- Carries coolant across a dry cavity in a rotating milling arbor.
- Seats: two coaxial 12 H8 bores, each 12 mm deep, facing each other. Measured from the floor of the first, its mouth is at 12 mm, the other mouth at 118 mm and the other floor at 130 mm. Both mouths are countersunk.
- The second seat is screwed on over the tube, turning as it closes; it must not clamp the tube endwise.
- Seals: one O-ring 9.5 x 1.5 mm at each end.
- Around the tube, a mass with a 14 mm bore swings 0.5 mm to every side.
- Water-based emulsion at up to 50 bar; clear passage at least 5 mm.
- Yearly need: 1,500.

Drawn 304 tube of 12 x 2 mm resists the emulsion and needs work only at its ends. Its 8 mm bore exceeds the passage asked for, and its outside stays about 0.4 mm clear of the swinging mass, seat play included.

I cut it to 129 mm, so 1 mm of end float remains when the seats close. The last 14 mm of each end are turned to 11.85 mm. They slide into the seats with 0.075 mm all round, and the full 12 mm diameter never reaches a mouth.

The seal groove lies 5 mm from each end, so the float cannot bring a seal out of its seat. Its 9.7 mm root stretches the ring slightly and squeezes it 0.35 mm, or 23%. The wall under it is 0.85 mm, and 50 bar loads it with 5 MPa × 4 / 0.85 = 24 MPa. A taper to 10.8 mm leads each end in.

CAD program (FreeCAD, mm):

```python
"""Coolant tube. The origin is at its middle, 65 mm from the first seat's floor with the end float shared evenly.

FLOOR_Z and ROOF_Z are the ends of the cavity, where the seats' mouths lie; here they only set the length.
"""

import FreeCAD as App
import Part
from FreeCAD import Vector

EDGE = 0.5  # broken edges
FLOOR_Z = 25
ROOF_Z = 131
COOLANT_D, TUBE_D, TUBE_FLOAT = 8, 12, 1
SEAT_L = 12
TUBE_L = ROOF_Z - FLOOR_Z + 2 * SEAT_L - TUBE_FLOAT
TUBE_END_D, TUBE_END_L, TUBE_LEAD, TUBE_TIP_D = 11.85, 14, 1.5, 10.8
SEAL_GROOVE_D = 9.7
SEAL_GROOVE_W = 2
SEAL_Z = (5 - TUBE_L / 2, TUBE_L / 2 - 5)

# each end has a lead-in and a groove for its seal
end = [(COOLANT_D / 2, 0), (TUBE_TIP_D / 2, 0), (TUBE_END_D / 2, TUBE_LEAD), (TUBE_END_D / 2, TUBE_END_L),
       (TUBE_D / 2, TUBE_END_L + EDGE)]
points = [Vector(r, 0, z - TUBE_L / 2) for r, z in end]
points += [Vector(r, 0, TUBE_L / 2 - z) for r, z in reversed(end)]
profile = Part.Face(Part.makePolygon(points + points[:1]))
tube = profile.revolve(Vector(0, 0, 0), Vector(0, 0, 1), 360)

for z in SEAL_Z:
    base = Vector(0, 0, z - SEAL_GROOVE_W / 2)
    groove = Part.makeCylinder(TUBE_D / 2, SEAL_GROOVE_W, base)
    groove = groove.cut(Part.makeCylinder(SEAL_GROOVE_D / 2, SEAL_GROOVE_W, base))
    tube = tube.cut(groove)

result = tube
Part.show(result)
```
